This piece closes the front of an air cylinder bore and carries the bearings and seal of a 5.97 mm rod. From the housing's front face, the mouth is 12 mm across and 12 mm deep, then the bore is 10 mm, with a lead-in 0.4 mm wide and 0.7 mm long; a 1 mm wire snap ring is centred at 2.5 mm in a half-round groove 13 mm across, a bumper on the rod arrives at 29.5 mm with 63 N and 0.033 J, and an air hole opens at 32 mm. It takes two bronze bushes 6 × 8 × 10 mm, each loaded sideways with up to 30 N and not allowed to rock, a rod seal for a groove 10 mm across and 3 mm wide whose wiper points outward, and an O-ring 8 × 1 mm holding 8 bar. 10,000 are made a year.

A head, a press tail and a nose do three separate jobs. The 11.9 mm head rests on the housing's step. The tail is 10.02 mm, a 0.02 mm press fit over some 13 mm, so side loads cannot rock the bearings. The 9.94 mm nose carries the O-ring in an 8.4 mm groove, which squeezes it by 20 per cent.

The bushes enter through the 8.2 mm wiper opening and stop against a rear wall with a 6.4 mm hole. The O-ring groove lies over that wall, where 1 mm of metal remains; over the 8 mm bush seat it would be 0.2 mm.

The total length of 26.8 mm puts the rear face where the bumper lands. A steep chamfer on the outer edge wedges the snap ring into its groove under load.

It is turned from 6061-T6 with its fits and grooves in one chucking, then black anodised.

The model, in FreeCAD:

```python
"""Cartridge. Along z from its outer face, which lies 2.7 mm inside the housing's front face. Outside: head, press tail, nose. Inside: wiper hole, seal groove, the seat of the bushes."""

import math

import FreeCAD as App
import Part
from FreeCAD import Vector

BORE = 10  # H7, honed to Ra 0.2 before anodising
STROKE = 80
EDGE = 0.3  # broken edges and lead-ins
BODY_L = 47 + STROKE
SEAT_D = 12  # the mouths, each concentric with its bore; every seal is smaller, and passes their snap ring grooves untouched
FRONT_SEAT_L, REAR_SEAT_L = 12, 2.4
FRONT_RING_AT = 2.5
BUFFER_H = 2.2
POCKET_L = 1.5
BUFFER_PROUD = BUFFER_H - POCKET_L
PISTON_LAND, PISTON_GROOVE_W = 0.8, 2
PISTON_L = 3 * PISTON_LAND + 2 * PISTON_GROOVE_W
MAGNET_T = 2
HOLDER_FLANGE_T = 1
HOLDER_L = HOLDER_FLANGE_T + MAGNET_T + 0.2  # magnet holder on the rod, between bumper and piston
BUMPER_T = 1.5
COVER_D = SEAT_D - 0.1  # of the heads
O_GROOVE_D = 8.4
O_GROOVE_W = 1.3
O_LAND = 0.8
NOSE_D, NOSE_L = BORE - 0.06, 2 * O_LAND + O_GROOVE_W
PLUG_NOSE_L = NOSE_L + 0.1  # nose of the plug that closes the bore's rear end
WIRE_D = 1
HOOP, HOOP_AT = WIRE_D / 2, 0.2  # the chamfer that wedges a snap ring into its groove, and the face's distance from the wire's middle
HOOP_ANGLE = 60  # from the axis: with the cover on its step, the wire passes between this chamfer and the groove's edge
REAR_CLEARANCE = 0.3  # left between the piston and the rear plug's buffer when the rod is in
PLUG_X = BODY_L - REAR_SEAT_L - PLUG_NOSE_L
PISTON_X = PLUG_X - BUFFER_PROUD - REAR_CLEARANCE - PISTON_L
HOLDER_X = PISTON_X - HOLDER_L
BUMPER_X = HOLDER_X - BUMPER_T
CARTRIDGE_X = FRONT_RING_AT + HOOP_AT
CARTRIDGE_L = BUMPER_X - STROKE - CARTRIDGE_X
CARTRIDGE_HEAD_L = FRONT_SEAT_L - CARTRIDGE_X
CARTRIDGE_TAIL_D, TAIL_LEAD_L = BORE + 0.02, 0.5  # pressed into the bore, so that the bearings can't rock
BUSH_D = 8
ROD_CLEAR_D = 6.4
WIPER_HOLE_D, WIPER_HOLE_L = BUSH_D + 0.2, 0.8  # the bushes go in through it
ROD_SEAL_D, ROD_SEAL_GROOVE_W = 10, 3
BUSH_SEAT_AT = WIPER_HOLE_L + ROD_SEAL_GROOVE_W
BUSH_SEAT_END = CARTRIDGE_L - NOSE_L

nose_at = CARTRIDGE_L - NOSE_L
o_groove_at = nose_at + O_LAND

# half section as (radius, z): up the inside, then down the outside
inside = [
    (WIPER_HOLE_D / 2 + EDGE, 0),
    (WIPER_HOLE_D / 2, EDGE),
    (WIPER_HOLE_D / 2, WIPER_HOLE_L),
    (ROD_SEAL_D / 2, WIPER_HOLE_L),
    (ROD_SEAL_D / 2, BUSH_SEAT_AT),
    (BUSH_D / 2 + EDGE, BUSH_SEAT_AT),
    (BUSH_D / 2, BUSH_SEAT_AT + EDGE),
    (BUSH_D / 2, BUSH_SEAT_END),
    (ROD_CLEAR_D / 2, BUSH_SEAT_END),
    (ROD_CLEAR_D / 2, CARTRIDGE_L),
]
outside = [
    (NOSE_D / 2 - EDGE, CARTRIDGE_L),
    (NOSE_D / 2, CARTRIDGE_L - EDGE),
    (NOSE_D / 2, o_groove_at + O_GROOVE_W),
    (O_GROOVE_D / 2, o_groove_at + O_GROOVE_W),
    (O_GROOVE_D / 2, o_groove_at),
    (NOSE_D / 2, o_groove_at),
    (NOSE_D / 2, nose_at),
    (CARTRIDGE_TAIL_D / 2, nose_at - TAIL_LEAD_L),
    (CARTRIDGE_TAIL_D / 2, CARTRIDGE_HEAD_L),
    (COVER_D / 2 - EDGE, CARTRIDGE_HEAD_L),
    (COVER_D / 2, CARTRIDGE_HEAD_L - EDGE),
    (COVER_D / 2, HOOP),
    (COVER_D / 2 - HOOP * math.tan(math.radians(HOOP_ANGLE)), 0),
]
points = [Vector(r, 0, z) for r, z in inside + outside]
profile = Part.Face(Part.makePolygon(points + points[:1]))
cartridge = profile.revolve(Vector(0, 0, 0), Vector(0, 0, 1), 360)

result = cartridge
Part.show(result)
```
